- Lets a finger work a latching switch deep inside a toy robot's head. Datum: tip of the switch's plunger when out; distances run outward, in mm.
- Plunger: 2.5 × 2.0, standing 4.8 out of the switch's body, travel 2.0, latched at 1.4.
- Head shell: a boss whose inner face is at 13.5, with a 4.6 hole and a short lead-in 5.2 wide at its mouth. The outer skin is at about 17.7 on the hole's axis.
- The shell is lowered over the part at assembly.
- The switch must always come fully out, and the part may not leave the head.
- Finger force only. 200,000 a year.

The plunger ends 17.7 mm under the skin, so the button is mostly a stalk, 23 mm long, moulded in ABS.

It is pressed on the plunger: a socket of 2.42 × 1.92 mm, 2.6 mm deep, is 0.08 mm tight each way. With the plunger fully in, 2.8 mm of it still stands out of the switch, so the socket clears the switch's body by 0.2 mm.

A 5.8 mm flange can't pass the hole. It stops 0.4 mm short of the boss, so that the switch, not the shell, ends the outward stroke. The 4.2 mm neck has 0.2 mm all round in its hole and stands 2.7 mm out of the skin, more than the full travel. Its end is rounded. A core hole carries on 6 mm behind the socket.

CAD program (build123d, mm):

```python
"""Button. Its z runs outward, and the tip of the switch's plunger, when out, is at z = 1.8. It is pressed on the plunger, and its flange keeps it in the head."""

import math
from build123d import *

DRAFT = 1.0  # degrees, on the core hole
BOARD_Y = -9.0
BOARD_T = 1.0
SWITCH_H = 5.0
PLUNGER_W = 2.5
PLUNGER_T = 2.0
PLUNGER_H = 4.8
PLUNGER_GRIP = 2.6
PLUNGER_TIGHT = 0.08
BUTTON_D, BUTTON_SHANK_D, BUTTON_FLANGE_D, BUTTON_FLANGE_T, BUTTON_STOP_Y, BUTTON_TOP = 4.2, 4.8, 5.8, 1.2, 15.3, 22.2
BUTTON_FLOAT = 0.4  # between its flange and the shell, so that the switch always comes right out


def tan(degrees):
    return math.tan(math.radians(degrees))


def prism(plane, corners, depth, draft=0.0, radius=0.0):
    """A polygon on the plane, extruded; it narrows by the draft."""
    with BuildPart() as part:
        with BuildSketch(plane) as outline:
            with BuildLine():
                Polyline(corners, close=True)
            make_face()
            if radius:
                fillet(outline.vertices(), radius)
        face = part.pending_faces[0]
        extrude(face if face.normal_at().dot(plane.z_dir) * depth > 0 else -face, abs(depth), taper=draft)
    return part.part


def block(plane, u0, u1, v0, v1, depth, draft=0.0, radius=0.0):
    return prism(plane, [(u0, v0), (u1, v0), (u1, v1), (u0, v1)], depth, draft, radius)


def turned(profile, plane=Plane.XY):
    """A profile of (radius, height), revolved about the plane's normal."""
    with BuildPart() as part:
        with BuildSketch(Plane(plane.origin, plane.x_dir, -plane.y_dir)):
            with BuildLine():
                Polyline(profile, close=True)
            make_face()
        revolve(axis=Axis(plane.origin, plane.z_dir))
    return part.part


def pin(plane, d, start, end, draft=DRAFT):
    """A round pin on the plane's normal, d across at start; it narrows toward end by the draft."""
    return turned([(0, start), (d / 2, start), (d / 2 - abs(end - start) * tan(draft), end), (0, end)], plane)


r, shank, flange = BUTTON_D / 2, BUTTON_SHANK_D / 2, BUTTON_FLANGE_D / 2
seat, top = BOARD_Y + BOARD_T + SWITCH_H + PLUNGER_H, BUTTON_STOP_Y - BUTTON_FLOAT
low, u, v = seat - PLUNGER_GRIP, (PLUNGER_W - PLUNGER_TIGHT) / 2, (PLUNGER_T - PLUNGER_TIGHT) / 2
with BuildPart() as button:
    add(turned([(0, low), (shank, low), (shank + 0.15, top - BUTTON_FLANGE_T), (flange, top - BUTTON_FLANGE_T), (flange, top), (r, top), (r - 0.08, BUTTON_TOP), (0, BUTTON_TOP)]))
    fillet(button.edges().sort_by(Axis.Z)[-1], 0.7)
    add([block(Plane.XY.offset(seat), -u, u, -v, v, -PLUNGER_GRIP), block(Plane.XY.offset(low + 0.3), -u, u, -v, v, -0.3, -30), pin(Plane.XY, 1.7, seat, seat + 6)], mode=Mode.SUBTRACT)

result = button.part
```
